- Keeps dirt and splinters out of a shuttle wheel's hub, where they would bury the screw that a fitter must reach to change the wheel.
- The hub's outer face has a round recess, 86.2 mm across and 2 mm deep, with four M2.5 threads on a 78 mm circle.
- The axle's end washer lies 3 mm below the outer face.
- Nothing may stand out beyond that face, which runs close to rack parts and gets scraped.
- No load apart from knocks. It turns with the wheel at up to 300 rpm.
- 2,400 a year.

Scraping would soon take paint or plating off this face, so I use bare 304 stainless steel. A 2 mm sheet fills the recess flush and stays 1 mm clear of the end washer.

The disc is cut by laser to 85.6 mm. That leaves 0.3 mm all round, so it drops in without fitting. Four holes are drilled and countersunk in a jig for M2.5 screws, whose heads then lie level with the surface. The countersinks are 5.6 mm across and leave 1 mm to the disc's edge.

Tumbling takes off the laser's burr, and the disc is then polished. It has no centre hole: a fitter removes the four screws to reach the axle.

The model, in CadQuery:

```python
"""Hub disc."""

import cadquery as cq

CLEARANCE = 2.9                             # ISO 273, for M2.5
SUNK_HEAD = 2.24                            # ISO 10642 head, times the thread
DISC_D, DISC_T, DISC_CIRCLE = 85.6, 2, 78

result = (
    cq.Workplane("XY")
    .circle(DISC_D / 2)
    .extrude(DISC_T)
    .faces(">Z")
    .workplane()
    .polarArray(DISC_CIRCLE / 2, 0, 360, 4)
    .cskHole(CLEARANCE, SUNK_HEAD * 2.5, 90)
)
```
